Ninety-six of these carry the disposable tips of a pipetting head, 12 x 8 at 9 mm pitch. Heights are from the underside of the cylinder block.

- The block has an M5 thread from 1.5 to 9 mm up, with a seal seat below it of 5.6 mm diameter and 1.5 mm depth. A piston comes down to 8.5 mm above the underside.
- A stripping plate with 6.8 mm holes lies from 3 to 10 mm below the block and moves 12 mm down to push the tips off.
- A tip has a bore of 5.4 mm at its mouth, which narrows by 0.03 mm a side per millimetre, and a rim 7.6 mm across.
- The air path must be tight at block and tip, with little dead volume.
- Pressing on: 8.3 N a tip. Tips may stand slightly off centre.
- With the stripping plate taken off, one nozzle must be replaceable from below without removing its neighbours.
- 7,680 a year.

It is turned from 303 stainless, which cuts freely and resists splashes. The M5 stud ends at 7.5 mm, 1 mm short of the piston. Its 4 mm neck takes a 1 mm O-ring, squeezed to 0.8 mm in the seat, and a 7.5 mm collar bears on the block.

Below the collar nothing is thicker than the 6.4 mm shank, so the stripping plate passes. The shank ends at 11 mm, and its face stops the tip's mouth 1 mm under the plate.

The nose follows the tip's taper with 0.05 mm a side, and its end narrows to 3.6 mm to catch tips that stand off centre. A groove of 3.6 mm diameter holds an O-ring 5.6 mm across. The tip's bore there is 5.25 mm, so the ring both seals and grips.

Neighbours leave no room for a spanner. A 2 mm hexagon socket is broached 3 mm deep into the end, over the 1.9 mm bore, and a key turns the nozzle from below. The stripping plate must be off for this, since the collar does not pass its holes.

CAD program (CadQuery, mm):

```python
"""Nozzle."""

import math
import cadquery as cq

TIP_MOUTH = 5.4
TIP_TAPER = 0.03
NOZZLE_SEAT = (5.6, 1.5)
NOZZLE_D, NOZZLE_THREAD, NOZZLE_STUD, NOZZLE_SHANK, NOZZLE_CONE, NOZZLE_BORE = 6.4, 5, 7.5, 11, 10, 1.9
NOZZLE_COLLAR, NOZZLE_END, NOZZLE_KEY, NOZZLE_PLAY = (7.5, 2), (3.6, 2), (2, 3), 0.05
NOZZLE_SEAL_D = 4
TIP_GROOVE_D = 3.6
TIP_GROOVE = (1.8, 3.3)


def tip_bore(depth):
    """The radius inside a tip, at a depth below its mouth."""
    return TIP_MOUTH / 2 - TIP_TAPER * depth


def nozzle_profile():
    """From the tip end up: a cone that guides the tip, with the groove for the O-ring that seals and holds it; shank and collar; an M5 stud with its own O-ring. The collar bears at z = 0."""
    def cone(depth):
        return tip_bore(depth) - NOZZLE_PLAY, -NOZZLE_SHANK - depth

    upper, lower = (cone(depth) for depth in TIP_GROOVE)
    shank, collar, neck, stud = NOZZLE_D / 2, NOZZLE_COLLAR[0] / 2, NOZZLE_SEAL_D / 2, NOZZLE_THREAD / 2
    nose = [(NOZZLE_END[0] / 2, -NOZZLE_SHANK - NOZZLE_CONE), cone(NOZZLE_CONE - NOZZLE_END[1]), lower, (TIP_GROOVE_D / 2, lower[1]), (TIP_GROOVE_D / 2, upper[1]), upper, cone(0)]
    body = [(shank, -NOZZLE_SHANK), (shank, -NOZZLE_COLLAR[1]), (collar, -NOZZLE_COLLAR[1]), (collar, 0)]
    return [*nose, *body, (neck, 0), (neck, NOZZLE_SEAT[1]), (stud, NOZZLE_SEAT[1]), (stud, NOZZLE_STUD - 0.5), (stud - 0.5, NOZZLE_STUD)]


outside = nozzle_profile()
end = outside[0][1]
key = (
    cq.Workplane("XY", origin=(0, 0, end))
    .polygon(6, NOZZLE_KEY[0] / math.cos(math.pi / 6))
    .extrude(NOZZLE_KEY[1])
)
nozzle = (
    cq.Workplane("XZ")
    .polyline([(0, end), *outside, (0, NOZZLE_STUD)])
    .close()
    .revolve(360, (0, 0, 0), (0, 1, 0))
    .faces(">Z")
    .workplane(origin=(0, 0, NOZZLE_STUD))
    .hole(NOZZLE_BORE)
    .cut(key)
)

result = nozzle
```
